A robot hand's index finger swings 15° each way on this pivot. Measured from the flat face of the finger's yoke, a fixed boss carries two flanged bushes of 5 mm bore, and the stack with both flanges is 7.95 mm long. The yoke has an M3 thread through its 4 mm thickness. The finger must swing freely with about 0.15 mm of end play, and the pivot has to go in and come out from the boss side. Two drive rods load the yoke with up to 280 N across the pivot, 2 mm inside the yoke's face. The hand works in dry rooms; 200 pivots are needed a year.

A shoulder screw sets its own end play, so nobody has to adjust it. The journal is 8.1 mm long against a stack of 7.95, and its end face stops on the yoke. I turn it from 42CrMo4 bar, grind the journal and nickel plate it. The 4.98 mm for the bushes is the size after plating: under 5 µm of nickel, I grind to 4.97.

About 4 mm separate the load from the middle of the first bush. That bends the journal with 280 × 4 = 1,120 N mm, or 92 MPa on 12.1 mm³.

The M3 tail is 4 mm long and starts with a 0.9 mm relief, so the shoulder seats fully. Tightened to 1 N m, it clamps with roughly 1,700 N. The head is 7.6 mm wide and only 1.2 thick. The 2.5 mm hexagon socket therefore runs 1 mm into the journal, with a short drilled space below for the broach's chips.

The part in CadQuery (millimetres):

```python
"""Index pivot."""

import math

import cadquery as cq

RAIL_BACK = 17.5
KNUCKLE_Y = 8
PRESS = 0.02
ROD_D = 5
BUSH_FLANGE = 0.5
SLIDE_D = ROD_D - PRESS
PIVOT_PLAY, PIVOT_SEAT, PIVOT_HEAD, PIVOT_KEY = 0.15, 7, (7.6, 1.2), (2.5, 2.2)  # end play; a length that only the hand's other pivot, "thumb", uses; head's width and height; hexagon socket's width and depth
PIVOT_THREAD = (3, 0.5)
PIVOT_RELIEF = (2.3, 0.9)
ARM_Z = (40, 44.5)
HUB_Z = 35


PIVOT_BOSS_Y = KNUCKLE_Y + 2 + BUSH_FLANGE + 0.05
PIVOTS = {"index": (RAIL_BACK - PIVOT_BOSS_Y + 2 * BUSH_FLANGE + PIVOT_PLAY, 4), "thumb": (ARM_Z[1] - HUB_Z + 2 * BUSH_FLANGE + PIVOT_PLAY + PIVOT_SEAT, 6)}  # journal and thread


def pivot(length, tail):
    """A shoulder screw, tightened with 1 N m and thread lock: the journal's end stops it, and its length leaves the end play.
    z = 0 is under the head, which points up; the yoke's face is at z = -length."""
    r, neck, slide, head, top = PIVOT_THREAD[0] / 2, PIVOT_RELIEF[0] / 2, SLIDE_D / 2, PIVOT_HEAD[0] / 2, PIVOT_HEAD[1]
    tip, relief = -length - tail, -length - PIVOT_RELIEF[1]
    pin = (
        cq.Workplane("XZ")
        .polyline([(0, tip), (r - 0.3, tip), (r, tip + 0.3), (r, relief), (neck, relief), (neck, -length), (slide - 0.15, -length), (slide, 0.55 - length), (slide, 0),
                   (head, 0), (head, top - 0.3), (head - 0.3, top), (0, top)])
        .close()
        .revolve(360, (0, 0), (0, 1))
    )
    socket = (
        cq.Workplane("XY", origin=(0, 0, top))
        .polygon(6, PIVOT_KEY[0] / math.cos(math.pi / 6))
        .extrude(-PIVOT_KEY[1])
    )
    chip_room = (
        cq.Workplane("XY", origin=(0, 0, top - PIVOT_KEY[1]))
        .circle((PIVOT_KEY[0] - 0.05) / 2)
        .extrude(-0.4)
    )  # room for the broach's chips
    return pin.cut(socket).cut(chip_room)


result = pivot(*PIVOTS["index"])
```
